- Four of these hold a motor plate at a fixed distance behind a drive plate, with a reducer belt running between.
- From the drive plate's rear face, the belt's centre lies at 45 mm. The motor's pulley reaches 18 mm further, to the end of its hub, and needs 0.4 mm of air before the motor's 1.6 mm spigot. The motor sits on the far side of its 6 mm plate, and the spigot points back through it.
- An M6 screw passes through each spacer into the drive plate, tightened to 9 N m: 9/(0.2 x 0.006) = 7,500 N.
- The motor plate bears on the spacer round a slot of 6.6 x 10.6 mm.
- Nearest obstacle: the belt's back passes 8.2 mm from the axis of two of the screws.
- Side load: about 107 N of belt pull, shared by the four.
- 800 a year, for indoor use.

The length follows from the pulley: 45 + 18 + 0.4 + 1.6 - 6 = 59 mm. With a spacer 1 mm shorter, the hub would meet the motor's spigot before the pulley was in line with the belt.

Each spacer is a piece of aluminium tube, 12 mm outside and 7 mm inside, faced to length on a lathe, tumbled and anodised. Only the length has to be accurate, and equal on all four, or the motor would stand askew to its belt. The bore gives an M6 screw 1 mm of play.

The outside diameter lies between two limits. The belt passes 8.2 mm from the axis, so a radius of 6 mm leaves 2.2 mm. At the other end, the plate's slot leaves about 52 mm² of contact, which the screw loads with 7,500/52 = 144 MPa. 6061-T6 stands about 240 MPa.

The belt's pull adds little: 27 N on each, bending a 59 mm sleeve held at both ends, gives about 5 MPa.

The part in CadQuery (millimetres):

```python
"""X spacer."""

import cadquery as cq

X_MOUNT = (90, 6, 72, 59)
SPACER_D = 12
SPACER_BORE = 7

mount = X_MOUNT

sleeve = (
    cq.Workplane("XY")
    .circle(SPACER_D / 2)
    .circle(SPACER_BORE / 2)
    .extrude(mount[3])
)

result = sleeve
```
